A drone looks ahead through two lenses in the open front of its nose, and this piece closes that opening round them against rain and knocks. Measured from the middle of the nose's belly line, the opening has a flat floor at z 1.5 out to x ±39, rises to z 4.5 at its sides, x ±57.5, and is arched from z 42.5 there to 51.5 in the middle, with 6.5 mm corners. Behind it stands a flat metal bar, 2.5 mm inside the nose's front edge, which spans x ±55 from z 12 to 36 and is open below z 30 between x ±27; 12 mm lens barrels at x ±45, z 25 project 3.5 mm from the bar. It must come off for access to the cameras, and 200 are made a year for −10 to 45 °C.

The lens ends are the first thing a knock would reach, so the plate's thickness follows from them. At 4 mm, resting on the bar, its raised middle and rim stand 0.5 mm ahead of the barrels and meet anything flat first.

The outline follows the opening with 0.2 mm of clearance. Each barrel passes a 12.5 mm hole. Around the hole an 18 mm recess, 2 mm deep, keeps the edge back from the lens's view. The areas round both lenses are also sunk by 1 mm and leave a raised middle 44 mm wide and a narrow rim.

I rout it from black polycarbonate sheet. It is tough in the cold, and the dark surface keeps stray light off the lenses. All recesses face forward, so one side is cut and the back stays flat. That back takes double-sided tape on the bar, which can be peeled off to reach the cameras. The tape holds the bezel but can't keep the rain out: the bar ends 2.5 mm short of the opening's sides and over 6 mm short of its floor and roof, so the 0.2 mm gap round the edge leads straight into the nose. A bead of neutral-cure silicone must close it, laid in the step where the bezel stands 1.5 mm ahead of the nose, and another the 0.25 mm ring round each barrel, down in its recess. They are cut with a blade before the bezel is peeled off. No screw head or hole is needed in the face.

The model, in CadQuery:

```python
"""Camera bezel, lying on its back: x is across, y is up from the nose's belly line (the brief's z), and z is forward from the bar."""

import cadquery as cq

SKIN = 1.5
NOSE_L = 155
NOSE_ROWS = [(-NOSE_L, 59, 3, 44, 53), (0, 83, 7, 49, 57)]  # y along the nose from its rear (forward is negative), half width, heights of chine, shoulder and crown
NOSE_FLAT = 39
NOSE_R = 8
LENS_X, LENS_Z, LENS_D, LENS_RING_D = 45, 25, 12, 18  # M12 x 0.5 lens barrels
BEZEL_T, PANE_IN, PANE_DEEP = 4, 22, 1


def both(points):
    """Each point and its twin on the other side of the aircraft."""
    return [(side * p[0], *p[1:]) for p in points for side in (1, -1)]


def nose_section(y, inset, thickness):
    """A plate of the nose's outline across, at y along its length: flat belly, chines, upright sides and an arched roof."""
    front, rear = NOSE_ROWS
    half, chine, shoulder, crown = (a + (b - a) * (y - front[0]) / NOSE_L for a, b in zip(front[1:], rear[1:]))
    half, chine, shoulder, crown = half - inset, chine + inset, shoulder - inset, crown - inset
    return (
        cq.Workplane("XY")
        .moveTo(-half, shoulder)
        .lineTo(-half, chine)
        .lineTo(-NOSE_FLAT, inset)
        .lineTo(NOSE_FLAT, inset)
        .lineTo(half, chine)
        .lineTo(half, shoulder)
        .threePointArc((0, crown), (-half, shoulder))
        .close()
        .extrude(thickness)
        .edges("|Z")
        .filter(lambda e: abs(e.Center().x) > NOSE_FLAT + 1)
        .fillet(NOSE_R - inset)
    )


# a sunk pane round each lens
panes = (
    nose_section(-NOSE_L, SKIN + 2, PANE_DEEP)
    .cut(cq.Workplane("XY").box(2 * PANE_IN, 200, 4 * PANE_DEEP))
    .edges("|Z")
    .filter(lambda e: abs(abs(e.Center().x) - PANE_IN) < 0.01)
    .fillet(3)
    .translate((0, 0, BEZEL_T - PANE_DEEP))
)

bezel = (
    nose_section(-NOSE_L, SKIN + 0.2, BEZEL_T)
    .cut(panes)
    .copyWorkplane(cq.Workplane("XY", origin=(0, 0, BEZEL_T)))
    .pushPoints(both([(LENS_X, LENS_Z)]))
    .cboreHole(LENS_D + 0.5, LENS_RING_D, 2 * PANE_DEEP)
)

result = bezel
```
